This piece tops a pipette's handle, rests on the user's finger and frames the display. Datum: main axis, heights from the handle's foot, x forward; mm.

- Body outline: radius 11 on the axis, 9.5 about x 11.5; below height 48 the front steps back, to radius 10.2 about x 5.6 at height 33.5. The handle fills it behind x 15.5 (heights 44–89) and below a slope from there to x −14.5, height 109.6. Below height 44 the joint runs to x 13.5 at height 38, then out to x 17 at 35.
- The head slides on from the front. Handle walls, 1.7–1.9 thick, end at x 15.5. Behind them there is room at heights 50–54.5 and 81.7–84.5.
- Handle's back: inside radius 9.5, with a recess to 10.45, 9.3 wide, heights 102.3–104.3.
- Lock tube 14.8, inserted afterwards; rim 20.5, lowest at 112.5.
- Display plate: 12 wide, heights 43.5–79.5, 1.2 thick, hooked at both ends. Its clear pane lies behind it, 9 wide, heights 59.5–77.9.
- Ejector pad: stops on a 23° slope, height 99.8 at x 9.8.
- Finger: 35 N upward at x −20.
- Steam, 121 °C; 50,000 yearly.

The finger's 35 N tries to lift the head's back and tip it off forward, so the tie to the handle comes first. A claw 9 mm wide and 1.6 mm high hooks into the back recess. Taking moments about the front edge, it carries 35 × 35.5/25.5 = 49 N on about 7 mm², or 7 MPa, which polypropylene bears.

Four tongues, 2.5 mm high, snap behind the handle's walls. The walls curve inward toward their front edge, so each tongue catches by about 0.4 mm. The lock tube then passes through a 15.3 mm bore and keeps the head from sliding forward again.

The hook is about 19 mm wide and 4 mm thick where the finger bears. Under the deck the body is cored out, leaving 2.2 mm of wall round the display. Injection moulding with slides forms bore, deck and apron. The hook stays solid, so the gate sits on its crown and packs it to the last.

The model, in FreeCAD:

```python
"""Head."""

import FreeCAD as App
import Part
from FreeCAD import Vector
from math import acos, asin, cos, degrees, radians, sin, sqrt, tan

DRAFT = 0.6
SLOPE = tan(radians(DRAFT))
LOCK_LIFT = 2
BACK_R, LOW_FRONT, HIGH_FRONT = 11, (5.6, 10.2), (11.5, 9.5)
STEP = [(33.5, 0), (36, 0.07), (39, 0.35), (42, 0.68), (45, 0.93), (48, 1)]  # height, share of the step
FLARE = [(96, 0), (101, -0.15), (105, -0.7), (109, -1.9)]  # height, shift of the back
GRIP_TOP, FLOOR, FLOOR_T = 109, 10.5, 2
SEAM_X = 15.5
SEAM = [(17, 35), (13.5, 38), (SEAM_X, 44), (SEAM_X, 89), (-14.5, 109.6)]
HOOK = [((-32.9, 104.3), (-31.7, 103.9), 2, 0.5, 0.5), ((-33.1, 105.4), (-31, 104.7), 4.2, 0.9, 0.9),
        ((-32.4, 108), (-29.9, 107.1), 6.4, 1.1, 1.1), ((-30.5, 111.7), (-28.2, 110.1), 7.8, 1.3, 1.2),
        ((-26.5, 115.5), (-24.9, 112.5), 8.9, 1.3, 1.6), ((-20, 117.4), (-20, 113.1), 9.5, 1.4, 2.4),
        ((-14, 116.7), (-15.2, 111.3), 9.8, 1.5, 3.7), ((-8, 115.3), (-11.1, 105.2), 10.3, 1.8, 7.2),
        ((-2, 113.8), (-4.5, 96), 10.95, 1.8, 6), ((4, 112.6), (3.5, 90), 10.6, 1.8, 2), ((9.8, 112), (9.8, 88), 9.8, 1.8, 1)]
BACK_ARCH, BELLY_ARCH = [(1, 0), (0.93, 0.55), (0.6, 0.9)], [(1, 0), (0.86, 0.45), (0.48, 0.84)]  # shares of half width and rounding
POCKET_X, LEDGE_H, LEDGE_SLANT = 9.8, 99.8, 23
APRON_WALL, APRON_TOP, POCKET_WALL, POCKET_WALL_END = 2.2, 84.4, 1.5, 102.5
ROOF, HOOK_CORE = [(-12, 110.8), (8.2, 110)], (-3.4, 17.2)
CLAW_W, CLAW_LOW, CLAW_TOP, CLAW_BACK, CLAW_R = 9, 102.6, 104.2, 9.4, 10.35
PLATE_W, PLATE_LOW, PLATE_TOP, PLATE_T, CREASE_L = 12, 43.5, 79.5, 1.2, 10
WINDOW_W, WINDOW_L, WINDOW_H, WINDOW_LAP = 7, 18.5, 68.7, 1
PLATE_HOOKS, HOOK_W = [(PLATE_TOP - 0.05, 1, 18.5, 1.9), (PLATE_LOW + 0.1, -1, 14, 5.4)], 3  # toe and sprung hook: height, side, catching face, arm
COLLAR_D = 14.8
RIM_D = 20.5
RIM_LOW = 114.5
RIM_T = 3.8
HEAD_BORE, RECESS = COLLAR_D + 0.5, RIM_LOW - LOCK_LIFT - 0.25
DECK = 56.5
DECK_T = 2
END_FLOAT = 0.3
GEAR_T = 2.2
JOURNAL = 1.5
WHEEL_PITCH = 6.5
CARRY_T = 1.3
HUB_TOP = WHEEL_PITCH - CARRY_T
DRUM_LOW = DECK + JOURNAL + GEAR_T
BRIDGE, BRIDGE_T = DRUM_LOW + 2 * WHEEL_PITCH + HUB_TOP + END_FLOAT, 3
BRIDGE_TOP = BRIDGE + BRIDGE_T
TONGUES, TONGUE_T = [DECK - DECK_T - 2.65, BRIDGE_TOP + 0.15], 2.5


def post(at, d, h0, h1):
    """A drafted pin or hole, d across at h0 and narrowing toward h1."""
    length = abs(h1 - h0)
    return Part.makeCone(d / 2, d / 2 - SLOPE * length, length, Vector(at[0], at[1], h0), Vector(0, 0, h1 - h0))


def drafted_bar(middle, across, along, way):
    """A bar from a rectangle, given by its middle and two half sides, that narrows along its way."""
    ends = []
    for centre, inset in ((middle, 0), (middle + way, SLOPE * way.Length)):
        u = across * (1 - inset / across.Length)
        v = along * (1 - inset / along.Length)
        ends.append(Part.makePolygon([centre - u - v, centre + u - v, centre + u + v, centre - u + v, centre - u - v]))
    return Part.makeLoft(ends, True, True)


def side_profile(points):
    """An outline in x and z, extruded across the whole width."""
    corners = [Vector(x, -BACK_R - 1, z) for x, z in points]
    return Part.Face(Part.makePolygon(corners + corners[:1])).extrude(Vector(0, 2 * (BACK_R + 1), 0))


def oval(back_r, x, front_r, h):
    """A circle at the origin and one at x, with their tangents."""
    a = acos((back_r - front_r) / x)
    back = [Vector(back_r * cos(a), side * back_r * sin(a), h) for side in (1, -1)]
    front = [Vector(x + front_r * cos(a), side * front_r * sin(a), h) for side in (1, -1)]
    return Part.Wire([
        Part.Arc(back[0], Vector(-back_r, 0, h), back[1]).toShape(),
        Part.makeLine(back[1], front[1]),
        Part.Arc(front[1], Vector(x + front_r, 0, h), front[0]).toShape(),
        Part.makeLine(front[0], back[0]),
    ])


def grip_section(h, share, wall=0):
    x, r = (low + share * (high - low) for low, high in zip(LOW_FRONT, HIGH_FRONT))
    return oval(BACK_R - wall, x, r - wall, h)


def grip(wall=0, top=GRIP_TOP):
    """The flowing body that handle, head and window plate share."""
    body = Part.makeLoft([grip_section(h, share, wall) for h, share in STEP], True, False, False, 8)
    lower = Part.Face(grip_section(*STEP[0], wall)).extrude(Vector(0, 0, -STEP[0][0]))
    upper = Part.Face(grip_section(*STEP[-1], wall)).extrude(Vector(0, 0, top - STEP[-1][0]))
    return body.multiFuse([lower, upper])


def handle_wall(h):
    return 2.3 - 0.009 * (h - FLOOR - FLOOR_T)


def white_side():
    """All that lies behind and below the seam between handle and head."""
    side = side_profile([(SEAM[-1][0], -1), (SEAM[0][0], -1), *SEAM])
    bend = Vector(SEAM[3][0], 0, SEAM[3][1])
    return side.makeFillet(9, [e for e in side.Edges if e.CenterOfMass.distanceToPoint(bend) < 0.01])


def arch_spline(points, way):
    """A cubic spline through the points of an arch that rises along way and comes down against it."""
    knots = [0.0]
    for a, b in zip(points, points[1:]):
        knots.append(knots[-1] + a.distanceToPoint(b))
    lead = way * (0.6 * knots[1] / 3)
    poles = [points[0], points[0] + lead, *points[1:-1], points[-1] + lead, points[-1]]
    curve = Part.BSplineCurve()
    curve.buildFromPolesMultsKnots(poles, [4] + [1] * (len(points) - 2) + [4], knots, False, 3)
    # Move the inner poles until the curve runs through the points
    for _ in range(150):
        for i in range(1, len(points) - 1):
            curve.setPole(i + 2, curve.getPole(i + 2) + points[i] - curve.value(knots[i]))
    return curve.toShape()


def hook_section(upper, lower, half, above, below):
    """A section of the hook with a full back and a round belly."""
    way = Vector(upper[0] - lower[0], 0, upper[1] - lower[1])
    length = way.Length
    way.normalize()
    foot = Vector(lower[0], 0, lower[1])
    arches = []
    for side, start, rise, quarter in ((half, length - above, above, BACK_ARCH), (-half, below, -below, BELLY_ARCH)):
        shares = [*quarter, (0, 1), *[(-y, z) for y, z in quarter[::-1]]]
        arches.append([foot + Vector(0, side * y, 0) + way * (start + rise * z) for y, z in shares])
    back, belly = arches
    return Part.Wire([
        arch_spline(back, way),
        Part.makeLine(back[-1], belly[0]),
        arch_spline(belly, way * -1),
        Part.makeLine(belly[-1], back[0]),
    ])


def plate_skin(gap=0, outside=0):
    """The window plate's outline, as deep as the plate is thick."""
    width, low, high = PLATE_W + 2 * gap, PLATE_LOW - gap, PLATE_TOP + gap
    skin = Part.makeBox(8, width, high - low, Vector(SEAM_X, -width / 2, low))
    for h, r in ((low, 5 + gap), (high, 0.8 + gap)):
        corners = [e for e in skin.Edges
                   if e.BoundBox.XLength > 7.9 and e.BoundBox.YLength < 0.01
                   and abs(e.CenterOfMass.z - h) < 0.01 and abs(abs(e.CenterOfMass.y) - width / 2) < 0.01]
        skin = skin.makeFillet(r, corners)
    return skin.cut(grip(PLATE_T)).common(grip(-outside))


def front_slot(width, low, high):
    """A rectangle through the front of the grip."""
    return Part.makeBox(8, width, high - low, Vector(SEAM_X + 0.5, -width / 2, low))


def back_band(inner, outer, width, h):
    """The part of a ring that lies at the back, cut to a width."""
    arcs = []
    for r in (inner, outer):
        a = degrees(asin(width / 2 / r))
        arcs.append(Part.makeCircle(r, Vector(0, 0, h), Vector(0, 0, 1), 180 - a, 180 + a))
    sides = [Part.makeLine(arcs[0].Vertexes[i].Point, arcs[1].Vertexes[i].Point) for i in (0, 1)]
    return Part.Wire([arcs[0], sides[1], arcs[1], sides[0]])


def claw_nose():
    """The nose by which the head hooks under a ledge in the back of the handle."""
    return Part.Face(back_band(7, CLAW_R, CLAW_W, CLAW_LOW)).extrude(Vector(0, 0, CLAW_TOP - CLAW_LOW))


def claw_window():
    # The window through which the nose is moulded; its edge shows beside the collar's rim
    rows = ((CLAW_TOP, 0), (RECESS, 0.08))
    return Part.makeLoft([back_band(CLAW_BACK - a, CLAW_R + 0.1 + a, CLAW_W + 2 * a, h) for h, a in rows], True)


front_x, front_r = HIGH_FRONT
wall_x, (sill_h, _, sill_x, sill_l) = POCKET_X - POCKET_WALL, PLATE_HOOKS[1]

room = Part.makeLoft([grip_section(APRON_TOP, 1, 1.6), grip_section(RIM_LOW, 1, 1.9)], True)
room = room.fuse(post((HOOK_CORE[0], 0), HOOK_CORE[1], FLARE[0][0], RIM_LOW))
room = room.common(side_profile([(ROOF[0][0], 80), (22, 80), (22, POCKET_WALL_END), (wall_x, POCKET_WALL_END), *ROOF[::-1]]))
room = room.fuse(grip(APRON_WALL, APRON_TOP))
for side in (-1, 1):  # ribs that carry the claw
    room = room.cut(drafted_bar(Vector(-9, side * (CLAW_W + 1.4) / 2, RIM_LOW), Vector(4, 0, 0), Vector(0, 0.7, 0),
                                Vector(0, 0, CLAW_LOW - RIM_LOW)))

# The front of the grip, up to the pusher's slanted ledge
ledge_end = LEDGE_H - (25 - POCKET_X) * tan(radians(LEDGE_SLANT))
head = grip().common(side_profile([(POCKET_X, -1), (25, -1), (25, ledge_end), (POCKET_X, LEDGE_H)]))
head = head.fuse(Part.makeLoft([hook_section(*row) for row in HOOK], True, False, False, 8))
head = head.cut(white_side())
head = head.cut(room)
# The claw takes the finger's pull on the hook, and the collar then keeps the head from sliding off
head = head.fuse(Part.Face(back_band(7, CLAW_BACK, CLAW_W + 2, CLAW_TOP)).extrude(Vector(0, 0, RECESS - CLAW_TOP)))
head = head.fuse(claw_nose())
head = head.cut(claw_window())
head = head.cut(post((0, 0), HEAD_BORE, RIM_LOW, CLAW_LOW))
head = head.cut(post((0, 0), RIM_D + 0.8, RIM_LOW + RIM_T, RECESS))
head = head.cut(plate_skin(0.1, 1))
head = head.cut(front_slot(WINDOW_W + 2 * WINDOW_LAP + 0.4, WINDOW_H - WINDOW_L / 2 - 0.2, PLATE_TOP))
for side in (-1, 1):  # creases that run on from the plate
    head = head.cut(Part.makeBox(4, 0.4, CREASE_L, Vector(18.5, side * PLATE_W / 2 - 0.2, PLATE_TOP)))
# sill for the plate's hook
head = head.fuse(drafted_bar(Vector(sill_x + sill_l - 1.4, 0, sill_h - 0.9), Vector(0, (HOOK_W + 1) / 2, 0), Vector(0, 0, 0.8),
                             Vector(1.55 - sill_l, 0, 0)))
head = head.cut(front_slot(HOOK_W + 0.4, sill_h - 0.1, sill_h + 2))
for h in TONGUES:  # barbed tongues that catch behind the handle's walls, at the two heights with room for them
    edge, barb = (sqrt((front_r - handle_wall(h)) ** 2 - (x - front_x) ** 2) - 0.1 for x in (SEAM_X, SEAM_X - 1))
    outline = [(13.3, 5), (17.1, 5), (16.3, edge), (SEAM_X - 0.5, edge), (SEAM_X - 1, barb), (13.3, edge - 0.2), (13.3, 5)]
    for side in (1, -1):
        tongue = Part.Face(Part.makePolygon([Vector(x, side * y, h) for x, y in outline]))
        head = head.fuse(tongue.extrude(Vector(0, 0, TONGUE_T)))

result = head.removeSplitter()
Part.show(result)
```
